The motor transistors of a small servo drive sit on the underside of a round board and shed their heat into an aluminium cover below. This part fills the space between them.

- Radii from the board's axis, angles from +x.
- Field to be cooled: radii 17.5 to 27, within 50° either side of +x.
- The transistors' faces end 1 mm above the cover's flat floor. That gap varies with soldering and board flatness.
- The cover has a central boss of radius 11.7 and a raised lip whose inside is at radius 28.15.
- The transistors carry 48 V, and the cover must stay isolated from them.
- The part must stay on the cover when the cover is taken off for service.
- Yearly need: 1,000.

The gap varies and must not conduct electricity, so a soft silicone sheet suits it better than a metal block with paste. I start from 1.25 mm and let the transistors squeeze it to 1 mm. That 20% takes up uneven solder heights and keeps every transistor in contact.

The outline is one sector from radius 17 to 27.5, 52° to either side. It covers the whole field in a single piece, so nobody has to place a small pad on each transistor. It stays 0.65 mm inside the cover's lip and well clear of the boss. Flat and of even thickness, it is die-cut from sheet and stuck to the cover.

The part in CadQuery (millimetres):

```python
"""Heat pad."""

from math import cos, radians, sin
import cadquery as cq

HEAT_PAD = (17, 27.5, 52, 1.25)  # inner and outer radius, half angle, thickness; the transistors squeeze it to 1


def polar(r, angle):
    return (r * cos(radians(angle)), r * sin(radians(angle)))


def sector(inner, outer, middle, half_angle):
    start, end = middle - half_angle, middle + half_angle
    return (
        cq.Workplane("XY")
        .moveTo(*polar(inner, start))
        .lineTo(*polar(outer, start))
        .threePointArc(polar(outer, middle), polar(outer, end))
        .lineTo(*polar(inner, end))
        .threePointArc(polar(inner, middle), polar(inner, start))
        .close()
    )


inner, outer, half_angle, thickness = HEAT_PAD
pad = sector(inner, outer, 0, half_angle).extrude(thickness)

result = pad
```
